- Five mains cores, 370 A three-phase with neutral and earth, come up into a charger through its steel floor. This part closes the floor's opening and carries their gland.
- Datum: centre of the opening, 420 x 112 mm; x to the right, y to the rear.
- It is drawn down onto six M5 threaded collars, 2 mm high, at x = -195, 0 and 195, y = ±67 mm. A 3 mm sponge seal lies between.
- The gland is split and closed round the cores last. Its centre is at x = -40, y = 23.5 mm. Its body, 230 x 40 mm, hangs through; its foot, 256 x 70 mm, rests on top, with M5 fixings at 140 x 58 mm.
- Before that, cable lugs 36 mm wide must pass.
- A bolt head in the floor begins 228.7 mm left of the datum.
- Damp air from the foundation below; IP54.
- 500 a year.

Cores with lugs already crimped on need one large window, and the split gland then fills it. The plate is 3 mm aluminium, flat and laser cut.

- **One window for all five cores:** 232 x 42 mm, 1 mm clear round the gland's body. The 36 mm lugs pass. The currents of the phases and neutral add up to nearly zero inside it, so the metal round the window isn't heated as a ring round a single phase would be.
- **Aluminium:** it stays bare over the damp foundation, with no coat to chip at the window when lugs are pushed through.
- **Outline:** 450 x 156 mm. It overlaps the opening by 15 mm at the ends and 22 mm along the sides, where the screws stand 11 mm from either edge of the seal. Its left end stops 3.7 mm short of the bolt head.
- **Fixings:** 5.5 mm holes for the floor's screws, and four holes for clinched M5 studs, so the gland is fastened from above with one tool.

The part in CadQuery (millimetres):

```python
"""Gland plate."""

import cadquery as cq

STOUT = 3
ENTRY_AT = (-190, -252.5)
GLAND_PLATE = (450, 156, 5)
GLAND_PLATE_AT = (-150, -276)
ENTRY_WINDOW, ENTRY_STUDS = (232, 42, 4), (140, 58)  # split gland of the five cores; their crimped lugs pass the window
GLAND_PLATE_BOLTS = [(x, y) for x in (-195, 0, 195) for y in (-67, 67)]
CLEAR = {3: 3.4, 4: 4.5, 5: 5.5, 6: 6.6, 8: 9, 10: 11, 12: 14}


def rounded(w, h, r, x=0, y=0):
    return cq.Workplane("XY").center(x, y).rect(w, h).extrude(STOUT).edges("|Z").fillet(r)


x0, y0 = GLAND_PLATE_AT
entry = (ENTRY_AT[0] - x0, ENTRY_AT[1] - y0)

studs = (
    cq.Workplane("XY")
    .center(*entry)
    .rect(*ENTRY_STUDS, forConstruction=True)
    .vertices()
    .circle(5 / 2)  # clinch studs M5
    .extrude(STOUT)
)
bolts = cq.Workplane("XY").pushPoints(GLAND_PLATE_BOLTS).circle(CLEAR[5] / 2).extrude(STOUT)

plate = rounded(*GLAND_PLATE).cut(rounded(*ENTRY_WINDOW, *entry)).cut(studs).cut(bolts)

result = plate
```
